The top fitting of a submerged-arc torch. It brings the wire in from its flexible liner and holds the torch's insulator on.

Heights are from the insulator's top face:

- The insulator is 51 mm in diameter, with a 12.5 mm hole down the middle. It rests on a shoulder of the torch's copper body, and this part must clamp it there.
- The copper body begins 32 mm down, with an M12 thread 19 mm deep and a 5 mm wire hole below it.
- The liner is 13 mm outside. It must not pull out at 100 N, yet it is changed without taking the torch apart.
- The wire is 3.2 mm thick.
- The part is live at 50 V and gets warm.
- Production is 40 a year.

One turned piece can do both jobs: a long hollow screw with a socket for a head. Brass C360 turns easily and doesn't seize in the copper thread.

The 12 mm shank is 47 mm long. It passes the insulator's 32 mm and engages 15 mm in the body, which leaves 4 mm before the thread ends, so the shoulder always tightens first. Only the last 20 mm is threaded. The 25 mm head presses the insulator down round its 12.5 mm hole.

The head is 21 mm high. Its 13 mm socket takes 15 mm of liner and ends on a step, from which a 5 mm hole leads the wire on, in line with the body's. The socket's wall is 6 mm thick, enough for an M5 set screw that lies flush and grips the liner. Slackening it frees the liner and leaves the clamp alone.

On a round, smooth head no spanner could tighten the clamp, so the top 10 mm of the head has two milled flats, 22 mm across, each a quarter turn from the set screw. They leave 4.5 mm of wall beside the socket.

CAD program (CadQuery, mm):

```python
"""Torch adaptor."""

import cadquery as cq

WIRE_BORE = 5
LINER_SCREW_Z = (45, 14)
FLATS, FLATS_H = 22, 10  # for a spanner: across them, and down from the head's top


def turned(*corners):
    """Revolves an outline of (diameter, z) corners about z."""
    outline = [(d / 2, z) for d, z in corners]
    return cq.Workplane("XZ").polyline(outline).close().revolve(360, (0, 0, 0), (0, 1, 0))


def radial(d, depth, r, z, angle):
    """A drill of diameter d that goes in towards the axis from radius r."""
    drill = cq.Workplane("YZ", origin=(r, 0, z)).circle(d / 2).extrude(-depth)
    return drill.rotate((0, 0, 0), (0, 0, 1), angle)


adaptor = turned(
    (WIRE_BORE, -47), (10, -47), (12, -46), (12, 0), (25, 0), (25, 21), (13, 21), (13, 6), (WIRE_BORE, 6)
)
adaptor = adaptor.cut(radial(5, 12, 12.5, LINER_SCREW_Z[1], 135))
for angle in (45, 225):  # the flats, a quarter turn from the set screw
    waste = cq.Workplane("XY").box(10, 30, FLATS_H + 1, centered=(False, True, False)).translate((FLATS / 2, 0, 21 - FLATS_H))
    adaptor = adaptor.cut(waste.rotate((0, 0, 0), (0, 0, 1), angle))

result = adaptor
```
